Please design the seal between a cast iron frame and the flat metal cover of its electronics recess. The robot is hosed down, and the joint must reach IP67. The cover comes off now and then for a battery change.

All sizes are centred on the recess. The opening is 194 x 142 mm with 15 mm corners. The cover is of 10 mm aluminium, 236 x 184 mm with 36 mm corners. Ten M6 screws stand evenly along a rounded rectangle of 216 x 164 mm with 26 mm corners, the first in the middle of a corner. Both faces are flat. Nothing may hang into the opening, where boards pass. Air is 5 to 45 °C, with traces of gear oil. We build 400 robots a year.

A flat ring is enough between two flat faces. NBR stands water and traces of oil. The ring is laser-cut from 1 mm sheet, since 400 a year doesn't repay a cutting die.

The outside follows the cover, so its edge shows whether it lies right. The window is 196 x 144 mm, 1 mm back from the opening all round, so no rubber hangs in the way of the boards. That leaves a band 20 mm wide with the screws in its middle. Round each 6.6 mm hole, 10 - 3.3 = 6.7 mm of rubber remains on either side, which seals inside the screws as well as outside them.

The sheet must not be squeezed by a fifth, as softer seals are. Rubber keeps its volume: at 0.8 mm the band would be 20 / 0.8 = 25 mm wide, and hang 2.5 - 1 = 1.5 mm into the opening. It stays clear down to 20 / 22 = 0.91 mm.

So the screws are tightened crosswise to 4 N m and no further. That gives about 4 / (0.2 x 0.006) = 3,300 N each. Together, 33 kN on 14,000 mm² of rubber make 2.4 MPa, against 0.01 MPa under a metre of water. Gripped between its faces, a band twenty times as wide as it is thick gives only a few hundredths of a millimetre at that pressure. The screws stand about 72 mm apart, some seven times the cover's thickness, so the cover presses between them too.

CAD program (CadQuery, mm):

```python
"""Recess gasket. The middle of the recess is at x = 212, y = 506, and the sheet lies on z = 0."""

import cadquery as cq

GASKET_T = 1
CLEAR = {6: 6.6}
RECESS = (88, 336, 408, 604)
RECESS_R = 42
RIM = 18

# Ten screws, evenly spaced on the outline 16 inside the recess's rim, from the middle of a corner
RECESS_SPOTS = [
    (312.4, 431.6),
    (320, 501.1),
    (317.8, 572.4),
    (252.7, 588),
    (181.1, 588),
    (111.6, 580.4),
    (104, 510.9),
    (106.2, 439.6),
    (171.3, 424),
    (242.9, 424),
]


def oblong(inset):
    """A sheet with the outline of the recess, made smaller by the inset all round."""
    u0, u1, v0, v1 = RECESS
    return (
        cq.Workplane("XY", origin=((u0 + u1) / 2, (v0 + v1) / 2, 0))
        .box(u1 - u0 - 2 * inset, v1 - v0 - 2 * inset, GASKET_T, centered=(True, True, False))
        .edges("|Z")
        .fillet(RECESS_R - inset)
    )


screw_holes = cq.Workplane("XY").pushPoints(RECESS_SPOTS).circle(CLEAR[6] / 2).extrude(GASKET_T)

result = oblong(6).cut(oblong(6 + RIM + 2)).cut(screw_holes)
```
